The inner ring of a robot's main bearing has to be clamped against a shoulder on its shaft. 600 clamping pieces are needed a year.
- Shaft: M48 × 1 thread, from 6 mm to 1.2 mm in front of the bearing.
- Bearing: crossed roller, 50 × 80 × 13. Only the inner ring may be touched, up to 58 mm diameter.
- Room: a bore of 58.4 mm, which narrows at 45° from 3 mm in front of the bearing to 51.4 mm diameter at 6.5 mm in front.
- Load from the arm, push and tilt together: like an even push of at most 35 kN.
- It runs in grease and is tightened from the front with a socket tool, before the housing that forms this room is put on.
- The ring must be pressed squarely, as tilt would spoil the bearing's running.

The room is short and conical, so the nut is a thin ring: 57 mm across, 6 mm thick, with a 45° bevel of 3.3 mm at the front that follows the housing. Its rear face stays inside the 58 mm limit and cannot touch the outer ring.

The shaft's thread fills 4.8 mm of the nut. If half the thread height carries, 35 kN / (π × 48 × 4.8 × 0.5) is 97 MPa of shear. Plain C45, turned and blackened, bears that and is enough in grease.

Thread and bearing face are cut in one chucking, so the face runs square to the thread. Four slots, 5 mm wide and 2 deep, take the socket. They leave 2.5 mm of ring over the thread. The ring has no lock of its own, so it is set with medium threadlocker on a clean thread, before the grease goes in; else the arm's swinging could work it loose.

The model, in FreeCAD:

```python
"""Bearing nut. Z runs along the shaft from front to rear; the bearing's front face lies at Z = MAIN_AT."""

import FreeCAD as App
import Part
from FreeCAD import Vector

MAIN_AT = 47
NUT_THREAD = 48
NUT_D = 57
NUT_T = 6
NUT_BEVEL = 3.3
NUT_SLOT = (5, 2)
NUT_EDGE = 0.3


BEARING_NUT = ([(NUT_D - 2 * NUT_BEVEL, MAIN_AT - NUT_T), (NUT_D, MAIN_AT - NUT_T + NUT_BEVEL),
                (NUT_D, MAIN_AT - NUT_EDGE), (NUT_D - 2 * NUT_EDGE, MAIN_AT)],
               [(NUT_THREAD, MAIN_AT - NUT_T), (NUT_THREAD, MAIN_AT)])


def section(outside, bore):
    """Half the section of a turned piece, from its contours."""
    points = [Vector(d / 2, 0, z) for d, z in outside + bore[::-1]]
    return Part.Face(Part.makePolygon(points + points[:1]))


body = section(*BEARING_NUT).revolve(Vector(0, 0, 0), Vector(0, 0, 1), 360)

width, depth = NUT_SLOT
slot = Part.makeBox(2 * depth, width, NUT_T, Vector(NUT_D / 2 - depth, -width / 2, MAIN_AT - NUT_T))
slots = [slot.rotated(Vector(0, 0, 0), Vector(0, 0, 1), 90 * k) for k in range(4)]

result = body.cut(slots)
Part.show(result)
```
